We need the lower housing of a pool cleaner's swivelling pump head. Heights count down from its top face. The top plate's skirt, 155.2 mm in bore and 7 mm deep, has a 22.8 mm gap at the rear (90°) for the outlet, 31 mm left of the axis. A 38 mm impeller turns clockwise, seen from above, between 1.5 and 16.1 mm. The head rests on a glide ring at 19.5 mm, bored 59.8 mm, and a plate with a male M52 x 2 thread screws in from below and stops at 35.3 mm. A 2.9 mm screw through that plate, 28 mm off the axis, locks it and reaches up to 32.8 mm. Six 3.5 x 16 mm screws at 69 mm radius (0, 42, 138, 180, 240 and 300°) must reach 13.5 mm above the top. At 0.75 L/s the jet should push with 1.9 N and overcome 50 N mm of friction. Spaces beside the pump must flood and vent. Chlorinated water; 50,000 a year.

The jet sets the outlet: thrust is ρQ²/A, so 1.9 N at 0.75 L/s needs about 296 mm², and 17 x 17 mm comes close. At 31 mm off the axis it turns the head with about 60 N mm against 50.

The volute and the bowl are one ABS moulding. The gap round the impeller widens clockwise from about 4 mm at the tongue to about 20 mm where the outlet begins. A 26 mm eye in the 2.5 mm floor feeds it.

Below, one neck does two jobs. Outside, at 59.2 mm, it is the swivel's journal, with 0.3 mm of room all round. Inside, it takes the M52 x 2 thread, cut after moulding. Twelve notches in its end let a screw lock the plate.

Six bosses seat the screw heads 2.5 mm below the top, which gives the reach asked for. Four notches at the floor let water into the room round the volute, and a 12 x 5 mm notch at the top of the outlet's inner wall lets the air out.

The part in CadQuery (millimetres):

```python
"""Head base. z runs upward and the top face, the brief's datum, lies at z = 186; the rear (90°) is +y."""

import math
import cadquery as cq

DRAFT = 1
RIB_DRAFT = 0.6
SHUT_OFF = 4  # degrees by which the steps of a mould's parting lean
HEAD_COVE = 1.25
SIDES = (1, -1)
BORE_R = 32.3
BORE_Z = 154
HEAD_Z = 166.5
PUMP_TOP = 186
RIM_Z = (179, 189)
HEAD_SCREW_R, HEAD_SCREWS = 69, (-60, 0, 42)
NOZZLE_X, NOZZLE_W, NOZZLE_Y = -31, 17, 81
VENT_Y, VENT_W, VENT_H = 61, 12, 5  # notch in the nozzle's wall, through which the air leaves the room round the volute
DRAINS = (-47, -35, 215, 227)
EYE_D = 26
GLIDE_T, END_PLAY = 2.95, 0.35
SPIGOT_R = BORE_R - 2.7
THREAD_D = 52
THREAD_Z = (BORE_Z - GLIDE_T - END_PLAY, 163.5)
THREAD_CORE, RUN_OUT = 49.8, 3.2  # the thread is cut after moulding
LOCK_R = 28
LOCK_NOTCHES = 12


def slope(degrees):
    return math.tan(math.radians(degrees))


def polar(radius, degrees):
    return radius * math.cos(math.radians(degrees)), radius * math.sin(math.radians(degrees))


def outline(workplane, corners, grow=0):
    """A closed wire through corners (u, v) or (u, v, radius), moved outward by grow."""
    spots = [cq.Vector(c[0], c[1]) for c in corners]
    hand = math.copysign(1, sum(a.cross(b).z for a, b in zip(spots, spots[1:] + spots[:1])))
    bends = []
    for before, spot, after, corner in zip(spots[-1:] + spots, spots, spots[1:] + spots[:1], corners):
        a, b = (spot - before).normalized(), (after - spot).normalized()
        spot = spot + cq.Vector(a.y + b.y, -a.x - b.x) * (hand * grow / (1 + a.dot(b)))
        radius = max(corner[2] + grow * math.copysign(1, a.cross(b).z * hand), 0.3) if corner[2:] else 0
        back = radius * math.tan(a.getAngle(b) / 2)
        bends.append((spot - a * back, spot + b * back, radius))
    wire = workplane.moveTo(bends[0][1].x, bends[0][1].y)
    for start, end, radius in bends[1:] + bends[:1]:
        wire = wire.lineTo(start.x, start.y)
        if radius:
            wire = wire.tangentArcPoint((end.x, end.y), relative=False)
    return wire.close()


def rect(width, length, at=(0, 0)):
    return [(at[0] + u * width / 2, at[1] + v * length / 2) for u, v in ((-1, -1), (1, -1), (1, 1), (-1, 1))]


def prism(corners, start, end, draft, grow=0):
    """The outline drawn out from z = start to end; with draft it narrows on the way."""
    first = outline(cq.Workplane("XY", origin=(0, 0, start)), corners, grow)
    last = outline(first.workplane(offset=end - start), corners, grow - abs(end - start) * slope(draft))
    return last.loft(ruled=True)


def post(at, d, start, end, draft):
    """A round post of diameter d at start, which narrows by draft toward end."""
    tall = abs(end - start)
    return cq.Solid.makeCone(d / 2, d / 2 - tall * slope(draft), tall, cq.Vector(*at, start), cq.Vector(0, 0, end - start))


def spun(corners):
    """The section (radius, z) revolved about z."""
    return outline(cq.Workplane("XZ"), corners).revolve(360, (0, 0, 0), (0, 1, 0))


def rooted(at, d, tip, floor, radius):
    """A round boss, d wide at its tip, which widens by draft and runs into a level floor with that radius."""
    r, sunk = d / 2 + abs(tip - floor) * slope(DRAFT), math.copysign(0.02, floor - tip)
    foot = r + radius + 0.1
    return spun([(0, tip), (d / 2, tip), (r, floor + sunk, radius), (foot, floor + sunk),
                 (foot, floor + 25 * sunk), (0, floor + 25 * sunk)]).translate((*at, 0))


def head_screws():
    return [(s * x, y) for angle in HEAD_SCREWS for x, y in [polar(HEAD_SCREW_R, angle)] for s in SIDES]


VOLUTE = [(NOZZLE_X - NOZZLE_W / 2, NOZZLE_Y + 9), (NOZZLE_X + NOZZLE_W / 2, NOZZLE_Y + 9), (NOZZLE_X + NOZZLE_W / 2, 8, 3.8), (-9, 25, 18), (21, 21, 20),
          (31, -13, 26), (5, -38, 28), (NOZZLE_X - NOZZLE_W / 2, -27, 32)]  # widens clockwise, as the impeller turns

# Volute, and the neck that is threaded inside and is the swivel's journal outside
floor, (low, top), r = HEAD_Z + 2.5, THREAD_Z, THREAD_D / 2
base = spun([(EYE_D / 2 + 1.5, HEAD_Z), (THREAD_CORE / 2 - 0.03, HEAD_Z, HEAD_COVE), (THREAD_CORE / 2, top + 0.2), (r, top + 0.2), (r, low + RUN_OUT + 0.5), (r + 0.4, low + RUN_OUT + 0.1),
             (r + 0.5, low + 0.5), (r + 1, low), (SPIGOT_R - 0.2, low), (SPIGOT_R, HEAD_Z, HEAD_COVE), (75.6, HEAD_Z, 2.5), (77.2, RIM_Z[0] - 2), (77.35, PUMP_TOP, 1.1),
             (75.2, PUMP_TOP), (75, RIM_Z[0] - 2), (73.6, floor), (EYE_D / 2, floor), (EYE_D / 2, HEAD_Z + 1.5)])
in_rim = cq.Workplane(obj=post((0, 0), 150.4, 168, 190, -3))
# outside the rim the nozzle narrows downward, as the rim does
base = (
    base.union(prism(VOLUTE, HEAD_Z, PUMP_TOP, DRAFT, 2.8).intersect(in_rim))
    .union(prism(rect(NOZZLE_W + 4.8, 30, (NOZZLE_X, NOZZLE_Y - 10)), PUMP_TOP, HEAD_Z, RIB_DRAFT))
    .cut(prism(VOLUTE, floor, PUMP_TOP + 1, -DRAFT))
)
# the feet of all walls on the floor, without the nozzle's open end
base = base.edges(cq.selectors.BoxSelector((-80, -80, floor - 0.1), (80, 80, floor + 0.1))).fillet(HEAD_COVE)

web = prism(rect(6.6, 8, (HEAD_SCREW_R + 3.3, 0)), PUMP_TOP, floor - 0.5, -DRAFT)
for x, y in head_screws():
    base = base.union(rooted((x, y), 11.4, PUMP_TOP, floor, HEAD_COVE).intersect(in_rim))
    base = base.union(web.rotate((0, 0, 0), (0, 0, 1), math.degrees(math.atan2(y, x))).intersect(in_rim))

base = base.cut(prism(rect(80, 22, (NOZZLE_X, NOZZLE_Y + 11)), HEAD_Z - 1, PUMP_TOP + 1, -DRAFT))
base = base.cut(spun([(0, 160), (EYE_D / 2 + 8, 160), (EYE_D / 2, HEAD_Z + 1.5), (EYE_D / 2, 172), (0, 172)]))

for at in head_screws():
    base = base.cut(cq.Workplane(obj=post(at, 7.2, PUMP_TOP - 2.5, HEAD_Z - 1, -DRAFT)))
base = base.cut(cq.Workplane("XY", origin=(0, 0, 170)).pushPoints(head_screws()).circle(3.8 / 2).extrude(20))
for angle in DRAINS:  # drain notches
    base = base.cut(cq.Workplane(obj=post(polar(74, angle), 6, HEAD_Z - 1, floor + 1.5, DRAFT)))
base = base.cut(prism(rect(8, VENT_W, (NOZZLE_X + NOZZLE_W / 2, VENT_Y)), PUMP_TOP - VENT_H, PUMP_TOP + 1, -SHUT_OFF))  # air vent
notch = prism(rect(7, 3.4, (LOCK_R, 0)), low - 0.1, low + 2.9, DRAFT)
for k in range(LOCK_NOTCHES):  # notches for the lock screw
    base = base.cut(notch.rotate((0, 0, 0), (0, 0, 1), 360 / LOCK_NOTCHES * k))

result = base
```
